- One sheet of the stator core of a 200 W servo motor; sheets are stacked to 21 mm. 840,000 a year.
- Inside it turns a ring magnet, 39 mm across, with eight poles, up to 5000 rpm.
- Outside, an aluminium frame bored to 73.86 mm is shrunk on hot and must stay tight when warm.
- The stack stands 1.5 mm out of the frame at each end. There the two brackets that carry the rotor's bearings slip over it, bored to 74.06 mm, and are centred by it.
- Twelve coils, one to a tooth, 82 turns each of wire 0.51 mm over its enamel. A needle lays them from the bore and needs about 1.5 mm between neighbouring coils. Film 0.25 mm thick lines the slots, and a wedge takes another 0.9 mm behind the tooth tips.
- End insulators locate by a 1.7 mm peg on each tooth's centreline, 31.8 mm from the axis.
- A key 2 mm wide, its inner face 35.9 mm from the axis, sets the frame's angle. It lies on one tooth's centreline.

Eight poles at 5000 rpm turn the field over 333 times a second, so the core needs thin, insulated sheet. I take 0.5 mm M400-50A with bonding varnish, stamped in a progressive die.

The bore is 40 mm, for an air gap of 0.5 mm. The outside is 74 mm within 0.045, because it carries the shrink fit and centres the brackets: at its largest, 74.045 mm, it still enters their 74.06 mm bores. The teeth are 5.2 mm wide with parallel sides, so the slots widen outward. That leaves the coil about 25.7 mm² beside each tooth, and 82 turns fill 16.8 mm² of it. The 2.2 mm slot mouths let the needle in.

At least 5.4 mm of iron stays behind the slots. Each tooth's flux parts to both sides there, so half a tooth's width would carry it; the rest makes the ring stiff under the shrunk frame. The 1.8 mm peg holes and the 1.1 mm deep key notch sit behind teeth, where the flux parts.

The model, in CadQuery:

```python
"""Stator lamination."""

from math import cos, degrees, pi, sin, tan
import cadquery as cq

STATOR_D = 74
STATOR_KEY = 2
NOTCH_DEPTH = 1.1
TEETH = 12
SHEET = 0.5
STATOR_BORE = 40
TOOTH_W, TIP_U, YOKE_U, SLOT_MOUTH, SLOT_R = 5.2, 21.5, 30.5, 2.2, 0.5
PEG_U = 31.8
PEG_HOLE = 1.8
HALF_SLOT = pi / TEETH


def beside_slot(u, v):
    """A point of the tooth below the slot that lies along x."""
    return u * cos(HALF_SLOT) + v * sin(HALF_SLOT), v * cos(HALF_SLOT) - u * sin(HALF_SLOT)


def about_slot(half, apex):
    return [*half, apex, *[(x, -y, radius) for x, y, radius in reversed(half)]]


def slot_outline():
    lip = TIP_U * tan(HALF_SLOT) - SLOT_MOUTH / 2 / cos(HALF_SLOT)
    half = [
        (STATOR_BORE / 2 - 1.5, -SLOT_MOUTH / 2, 0.3),
        (*beside_slot(TIP_U, lip), 0.3),
        (*beside_slot(TIP_U, TOOTH_W / 2), SLOT_R),
        (*beside_slot(YOKE_U, TOOTH_W / 2), SLOT_R),
    ]
    return about_slot(half, (YOKE_U / cos(HALF_SLOT), 0, SLOT_R))


corners = slot_outline()
slot = cq.Workplane("XY").polyline([(x, y) for x, y, _ in corners]).close().extrude(SHEET)
for x, y, radius in corners:
    slot = slot.edges(cq.selectors.NearestToPointSelector((x, y, SHEET / 2))).fillet(radius)

lamination = (
    cq.Workplane("XY")
    .circle(STATOR_D / 2)
    .circle(STATOR_BORE / 2)
    .extrude(SHEET)
)
for i in range(TEETH):
    lamination = lamination.cut(slot.rotate((0, 0, 0), (0, 0, 1), degrees(HALF_SLOT) + i * 360 / TEETH))

pegs = (
    cq.Workplane("XY")
    .polarArray(PEG_U, 0, 360, TEETH)
    .circle(PEG_HOLE / 2)
    .extrude(SHEET)
)
key_notch = (
    cq.Workplane("XY")
    .center(0, -STATOR_D / 2)
    .rect(STATOR_KEY, 2 * NOTCH_DEPTH)
    .extrude(SHEET)
)

result = lamination.cut(pegs).cut(key_notch)
```
